Carries the lift's gearmotor in the foot of a box mast. Datum: the mast's centre line, at the height of its lower bolts; sizes in mm.

- Mast walls: 236 apart inside; the mast's foot is 40 below the datum. The part slides in from below with the motor on it.
- Chassis bolts: two M12 a side, 38 and 80 ahead of centre. Two M3 screws a side, 59 ahead and 18 above and below, hold it until then.
- Gearbox: face 20 ahead of centre, shaft 15 above the datum, four M6 threads on an 87 circle at 45 degrees.
- Chain: runs 30.5 to each side of the shaft, its plates' front face 7.3 ahead of centre, its pins' ends 8.5. Peak pull 1,300 N.
- Position switch M12 x 1: 60 left, 5 above.
- Chain guard: two M4 screws, 20 to each side, 33 below.
- 400 a year.

The gearbox needs a flat face across the mast, and the bolts need two faces along its walls. One channel of 6 mm S235, laser-cut and folded, gives both.

It is 234 mm wide, 1 mm clear of each wall. It therefore slides in past the coating, and a 1 mm shim on each side fills the gap before the bolts are tightened. Weld nuts go behind the 13.5 mm bolt holes. The rear hole in each leg ends 3.25 mm from the bend, which would pull it oval, so it is cut small and drilled out after folding, before its nut is welded on.

The chain passes right over the upper two gearbox screws, with 6.7 mm between its plates and the web, but only 5.5 mm at the ends of its pins. These would strike a cap head of 6 mm, so the four holes are countersunk and the screws lie flush.

At peak pull the sprocket's torque is 1,300 x 30.5 mm = 40 N m, or about 230 N of shear on each M6 screw. With a quarter of the pull itself, the worst one takes about 510 N. A 40 mm hole clears the shaft. The channel is 146 mm high and starts 2 mm above the mast's foot. Switch and guard holes are in the same web.

The model, in OpenSCAD:

```openscad
// Motor bridge. The gearbox's screws are sunk flush: the chain's pins pass 5.5 above them.

$fn = 96;
eps = 0.01;

SHIM_T = 1;
MAST_W = 240;
MAST_T = 2;
MAST_FOOT = 290;
BOLT_X = [-80, -38];
BOLT_LOW = 330;
BRIDGE_X = -20;
BRIDGE_T = 6;
BRIDGE_SCREWS = [for (s = [-1, 1]) [(BOLT_X[0] + BOLT_X[1]) / 2, s * 18]];  // sunk screws keep the motor bridge in the mast until that is bolted up
SPROCKET_Z = 345;
GEARBOX_PCD = 87;
GUARD_SCREWS = [for (y = [-20, 20]) [y, SPROCKET_Z - 48]];
TROLLEY_FOOT = 325;
FOOT_SENSOR_Y = -60;
FOOT_SENSOR_Z = TROLLEY_FOOT + 10;

XZ = [90, 0, 0];
YZ = [90, 0, 90];

MOTOR_BRIDGE_Y = MAST_W / 2 - MAST_T - SHIM_T - BRIDGE_T;  // inside its legs
BRIDGE_END = -98;
BRIDGE_R = 8;  // inside the folds

function polar(r, angle, about = [0, 0]) = about + r * [cos(angle), sin(angle)];

// Holes square to the plane, reaching so far to each side of it.
module pierce(spots, d, plane, reach = 500) {
    rotate(plane)
        for (p = spots)
            translate(p) cylinder(h = 2 * reach, d = d, center = true);
}

// A plate from start to x, as wide as y to each side, with its corners at x rounded.
module rounded_end(start, x, y, r) {
    hull() {
        translate([start, -y]) square([1, 2 * y]);
        for (s = [-1, 1])
            translate([x - r, s * (y - r)]) circle(r);
    }
}

// A channel across the mast.
module bridge(low, high, inside) {
    difference() {
        translate([0, 0, low])
            linear_extrude(high - low)
                difference() {
                    rounded_end(BRIDGE_END, BRIDGE_X + BRIDGE_T, inside + BRIDGE_T, BRIDGE_R + BRIDGE_T);
                    rounded_end(BRIDGE_END - 1, BRIDGE_X, inside, BRIDGE_R);
                }
        pierce([for (u = BOLT_X) [u, 0]], 13.5, XZ);
    }
}

function gearbox_screws() =
    [for (a = [45:90:315]) polar(GEARBOX_PCD / 2, a, [0, SPROCKET_Z - BOLT_LOW])];

module motor_bridge_blank() {
    difference() {
        bridge(MAST_FOOT + 2 - BOLT_LOW, 108, MOTOR_BRIDGE_Y);
        pierce([[0, SPROCKET_Z - BOLT_LOW]], 40, YZ);
        pierce([[FOOT_SENSOR_Y, FOOT_SENSOR_Z - BOLT_LOW]], 12, YZ);
        pierce([for (p = GUARD_SCREWS) p - [0, BOLT_LOW]], 4, YZ);
        pierce(BRIDGE_SCREWS, 3, XZ);
    }
}

// A hole down from z = 0, with a 90 degree countersink of radius sink_r.
module countersunk_hole(r, sink_r, depth) {
    translate([0, 0, -depth]) cylinder(h = depth + eps, r = r);
    translate([0, 0, -sink_r]) cylinder(h = sink_r + eps, r1 = 0, r2 = sink_r + eps);
}

difference() {
    motor_bridge_blank();
    rotate(YZ)
        for (p = gearbox_screws())
            translate([p[0], p[1], BRIDGE_X + BRIDGE_T])
                countersunk_hole(6.6 / 2, 1.12 * 6, BRIDGE_T + 1);
}
```
